- Couples an electric motor directly to the first pinion of a reducer: 122 N m, 1,750 rpm, both ways.
- Positions run forward from the motor's mounting face.
- Motor shaft: 47.63 mm, reaching to 111, key 12.7 mm. It also supports this shaft's rear end.
- Ball bearing: bore 50, from 174 to 201; the only other support. It must hold the shaft endwise.
- Seal: 75 mm lip, body from 158 to 168, fitted from the motor side.
- Pinion: bore 35, from 217 to 255, key 10 x 8 x 32, removable forward.
- Tooth force 3.1 kN across the shaft at 236, and 0.7 kN endwise.
- Another shaft ends at 267; the surrounding bell is 116 mm inside.
- Yearly need: 600.

The rear is a socket and the front a stepped nose. I turn both from heat-treated 42CrMo4 bar. The socket is 47.65 mm, a close slide on the motor's shaft. Its keyway is broached into a 61 mm relief, 8 mm long, at the bottom. The 72 mm barrel leaves 5.9 mm of steel at the keyway's corners. Those corners lie at a radius of 30.13 mm, so a 60 mm relief would be 0.13 mm too shallow for the broach to run clear. At 61 mm the relief clears them by 0.37 mm, and leaves 5.5 mm of steel around it.

The seal track is 75 mm, larger than the barrel, so the seal's lip slides over the barrel with little or no contact. The track is induction hardened and ground.

The bearing comes on from the nose against a 62 mm shoulder, and a circlip groove in front holds its inner ring. A step from 50 to 35 mm locates the pinion, with another groove beyond it. The pinion's middle is 48.5 mm ahead of the bearing's. Torque makes about 16 MPa of shear in the keyed 35 mm seat.

CAD program (CadQuery, mm):

```python
"""Input shaft. z runs rearward, toward the motor, whose mounting face is at z = 419: a position in the brief is 419 - z."""

import math
import cadquery as cq

SNUG = 0.02
CAGE = 3
IN_FRONT = (50, 110, 27)  # ISO 15: 6310. The input shaft is a quill: the motor's shaft carries its rear end
IN_FRONT_X = 218
IN_SEAL = (75, 95, 10)
IN_SEAL_X = 262
IN_HUB, IN_NECK, IN_BARREL, IN_KEY = (164, 202, 62), 62, 72, (10, 8, 32, 5, 3.3)
GEAR_SEAT, STUB, CENTRE_D = 35, 6, 8  # the pinion's seat, shaft beyond the pinion, centre hole
SOCKET_D, SOCKET_X, SOCKET_END, SOCKET_KEY, SOCKET_KEY_TO = 47.65, 302, 412, 12.7, 29.45  # 1 7/8 in, 1/2 in key
RUN_OUT_D, RUN_OUT_L = 61, 8  # where the socket's keyway ends: its corners lie at a radius of 30.13
SHAFT_CLIP = (33, 1.5, 1.6)
BEARING_CLIP = (47, 2, 2.15)
IN_RING = IN_FRONT_X + IN_FRONT[2]


def rounded(points):
    """A face from corners (u, v) or (u, v, radius)."""
    corners = [p[:2] for p in points]
    face = cq.Sketch().polygon([*corners, corners[0]])
    for p in points:
        if len(p) > 2:
            face = face.reset().vertices(cq.selectors.NearestToPointSelector((*p[:2], 0))).fillet(p[2])
    return face.reset()


def turned(profile):
    """A body of revolution about z from corners (diameter, z) or (diameter, z, radius)."""
    face = rounded([(d / 2, *rest) for d, *rest in profile])
    return cq.Workplane("XZ").placeSketch(face).revolve(360, (0, 0, 0), (0, 1, 0))


def seat(d, start, shoulder, lead_in=1):
    """A ground seat, from its lead-in to the grinding relief at its shoulder."""
    way = math.copysign(1, shoulder - start)
    relief = round(d, 1) - 0.6
    return [(round(d, 1) - 2 * min(lead_in, 1.2), start), (d, start + way * lead_in),
            (d, shoulder - way * 3), (relief, shoulder - way * 1.8), (relief, shoulder, 0.8)]


def collar(d, z, way):
    return [(d - 1, z), (d, z + way * 0.5)]


def key_seat(d, hub, key):
    """The floor of a shaft's keyway, under the middle of a hub."""
    return cq.Plane(origin=(d / 2 - key[3], 0, (hub[0] + hub[1]) / 2), xDir=(0, 0, 1), normal=(1, 0, 0))


def centre_hole(z, way):
    return [(0, z + way * CENTRE_D / 2 / math.tan(math.radians(30))), (CENTRE_D, z)]


IN_TRACK = (IN_RING + CAGE, IN_SEAL_X + 4)
INPUT_FRONT = [*seat(GEAR_SEAT + SNUG, IN_HUB[0] - STUB, IN_HUB[1]), *seat(IN_FRONT[0] + SNUG, IN_HUB[1], IN_RING),
               *collar(IN_NECK, IN_RING, 1), (IN_NECK, IN_TRACK[0], 1.5), *collar(IN_SEAL[0], IN_TRACK[0], 1)]
INPUT_REAR = [*collar(IN_BARREL, SOCKET_END, -1), (IN_BARREL, IN_TRACK[1] + 5), (IN_SEAL[0], IN_TRACK[1])]
SOCKET = [(SOCKET_D + 2, SOCKET_END), (SOCKET_D, SOCKET_END - 1), (SOCKET_D, SOCKET_X + RUN_OUT_L),
          (RUN_OUT_D, SOCKET_X + RUN_OUT_L), (RUN_OUT_D, SOCKET_X), (0, SOCKET_X)]
IN_GROOVE = IN_HUB[0] - SHAFT_CLIP[2]
BEARING_GROOVE = IN_FRONT_X - BEARING_CLIP[2]


def clip_groove(clip, z):
    return make_ring(clip[0], clip[0] + 4, clip[2]).translate((0, 0, z))


def make_ring(bore, outside, length):
    return cq.Workplane("XY").circle(outside / 2).circle(bore / 2).extrude(length)


keyway = cq.Workplane(key_seat(GEAR_SEAT, IN_HUB, IN_KEY)).slot2D(IN_KEY[2], IN_KEY[0]).extrude(IN_KEY[1])
socket_keyway = (
    cq.Workplane("XY", origin=(0, 0, SOCKET_X + RUN_OUT_L))
    .box(SOCKET_KEY_TO, SOCKET_KEY, SOCKET_END - SOCKET_X, centered=(False, True, False))
)

shaft = (
    turned([*centre_hole(INPUT_FRONT[0][1], 1), *INPUT_FRONT, *INPUT_REAR[::-1], *SOCKET])
    .cut(clip_groove(SHAFT_CLIP, IN_GROOVE))
    .cut(clip_groove(BEARING_CLIP, BEARING_GROOVE))
    .cut(keyway)
    .cut(socket_keyway)
)

result = shaft
```
